- Job: one of two shells, joined back to back, that carry a mower belt round a ball bearing. The same part must serve on either side.
- Datum: the joint plane, which is also the middle of belt and bearing.
- Bearing: outer ring 39.989 to 40.000 mm, 12 mm wide, corners 0.6 mm. It turns with the shell and mustn't creep. Its side may be touched only outside 34 mm diameter; inside that, the seal is sunk 0.1 mm.
- A still hub, 22.2 mm across, passes out along the axis.
- Belt: up to 5/8 in wide, on an 82.55 mm face; it must be steered back if it strays. Tension is 300 N, at times all on one half.
- Eight rivets, 4.76 mm shank and 9.5 mm head, on a 65 mm circle.
- Room: 105 mm across, 15 mm from the datum.
- Wet grass; rain mustn't collect when the axis is upright.
- Drawing dies hold diameters to 0.1 mm.
- 200,000 a year.

At 200,000 a year, dies pay, so this is a drawn dish of 1.9 mm DC01, zinc plated. With all the belt's 300 / 41.3 = 7.3 N/mm at the outer end of the flat face, 8.2 mm from mid-web, the wall sees 99 MPa; the steel yields from about 140.

A die can't hold the bearing fit, so the pocket is drawn 0.15 mm a side small and bored, finishing at 39.984 mm. It is 5.95 mm deep, 0.05 mm under half the ring, so the rivets pull the lip onto the ring's side. The lip's 28.6 mm opening clears the hub by 3.2 mm all round.

The flange reaches 95.25 mm and leans 12 degrees, with a 2.5 mm root radius, to turn the belt back. Its outer face is 14.2 mm from the datum.

Rivet holes are 5 mm, which still passes the shank with two webs 0.2 mm out of line. One 6 mm drain lies midway between two of them, so it meets its twin when a half is turned over. The lip still holds a little rain over the bearing.

CAD program (FreeCAD, mm):

```python
"""Pulley half."""

from math import cos, pi, radians, sin, tan

import FreeCAD as App
import Part
from FreeCAD import Vector

ZINC = 8  # micrometres, clear passivated (Fe/Zn 8)
PLATING = 2 * ZINC / 1000  # what the zinc adds to a shaft and takes from a hole
BEARING_D = 40
BEARING_W = 12
BEARING_CORNER = 0.6
SHEET = 1.9  # 14 gauge
FACE_D = 82.55
FLANGE_D = 95.25
HALF_W = 14.2
FLANGE_LEAN = 12
FLANGE_BEND = 2.5
WEB_BEND = 1.2
RIM_LAND = 1.3  # coined flat round the outer face of the flange
RIM_BREAK = 0.3
POCKET_TIGHT = 0.016  # light press fit (M7) on the 6203 outer ring, once plated
POCKET_D = BEARING_D - POCKET_TIGHT  # finished, with its zinc
POCKET_BORED = POCKET_D + PLATING  # before zinc
POCKET_STOCK = 0.15  # left on the wall by the die, for boring
LIP_NIP = 0.05  # the rivets draw each lip so far onto the outer ring, which then can't creep
POCKET_DEPTH = BEARING_W / 2 - LIP_NIP
POCKET_BEND = BEARING_CORNER  # restruck and bored, so that the ring reaches the lip
OPENING_D = 28.6
RIVET_CIRCLE = 65
RIVETS = 8
RIVET_HOLE = 5  # passes the rivet with the two webs 0.2 out of line
DRAIN_D = 6
DRAIN_ANGLE = 180 / RIVETS  # midway between two rivets, so a half matches one turned over


def on_rivet_circle(angle):
    a = radians(angle)
    return Vector(RIVET_CIRCLE / 2 * cos(a), RIVET_CIRCLE / 2 * sin(a), 0)


def rivet_places():
    return [on_rivet_circle(i * 360 / RIVETS) for i in range(RIVETS)]


def drain_place():
    return on_rivet_circle(180 + DRAIN_ANGLE)


def bent_wire(points, bends):
    """Closed wire through the points, each corner rounded to its bend; 0 leaves it sharp, as the first and last must be."""
    edges = []
    last = points[-1]
    for i, (corner, bend) in enumerate(zip(points, bends)):
        if not bend:
            edges.append(Part.LineSegment(last, corner).toShape())
            last = corner
            continue
        back = (points[i - 1] - corner).normalize()
        ahead = (points[i + 1] - corner).normalize()
        half_angle = back.getAngle(ahead) / 2
        reach = bend / tan(half_angle)
        start = corner + back * reach
        end = corner + ahead * reach
        middle = corner + (back + ahead).normalize() * (bend / sin(half_angle) - bend)
        edges.append(Part.LineSegment(last, start).toShape())
        edges.append(Part.Arc(start, middle, end).toShape())
        last = end
    return Part.Wire(edges)


def make_dish(rim_d=FLANGE_D):
    """The drawn sheet before it is coined, pierced and bored: pocket, web, half of the belt face and flange."""
    pocket, depth = POCKET_BORED / 2 - POCKET_STOCK, POCKET_DEPTH
    face, rim = FACE_D / 2, rim_d / 2
    skin = SHEET / cos(radians(FLANGE_LEAN))

    def flange(r):
        return HALF_W - (FLANGE_D / 2 - RIM_LAND - r) * tan(radians(FLANGE_LEAN))

    belt_side = [
        (0, depth), (pocket, depth), (pocket, 0), (face, 0), (face, flange(face) - skin), (rim, flange(rim) - skin),
    ]
    belt_bends = [POCKET_BEND, WEB_BEND + SHEET, WEB_BEND + SHEET, FLANGE_BEND]
    open_side = [
        (0, depth + SHEET), (pocket + SHEET, depth + SHEET), (pocket + SHEET, SHEET), (face - SHEET, SHEET),
        (face - SHEET, flange(face - SHEET)), (rim, flange(rim)),
    ]
    open_bends = [POCKET_BEND + SHEET, WEB_BEND, WEB_BEND, FLANGE_BEND + SHEET]

    points = [Vector(r, 0, z) for r, z in belt_side + open_side[::-1]]
    bends = [0] + belt_bends + [0, 0] + open_bends[::-1] + [0]
    profile = Part.Face(bent_wire(points, bends))
    return profile.revolve(Vector(0, 0, 0), Vector(0, 0, 1), 360)


coined = Part.makeCylinder(FLANGE_D, SHEET, Vector(0, 0, HALF_W))

# the bored seat of the 6203 outer ring; the bend at its mouth leads the ring in
seat = Part.makeCylinder(POCKET_D / 2, POCKET_DEPTH)
seat = seat.makeFillet(POCKET_BEND, [e for e in seat.Edges if e.CenterOfMass.z > POCKET_DEPTH - 1e-6])

half = make_dish().cut(coined)
rim_edges = [
    e for e in half.Edges
    if isinstance(e.Curve, Part.Circle) and abs(e.Curve.Radius - FLANGE_D / 2) < 1e-6
]
half = half.makeFillet(RIM_BREAK, rim_edges)
half = half.cut(Part.makeCylinder(OPENING_D / 2, HALF_W))
for place in rivet_places():
    half = half.cut(Part.makeCylinder(RIVET_HOLE / 2, HALF_W, place))
half = half.cut(Part.makeCylinder(DRAIN_D / 2, HALF_W, drain_place()))
half = half.cut(seat).removeSplitter()

result = half
Part.show(result)
```
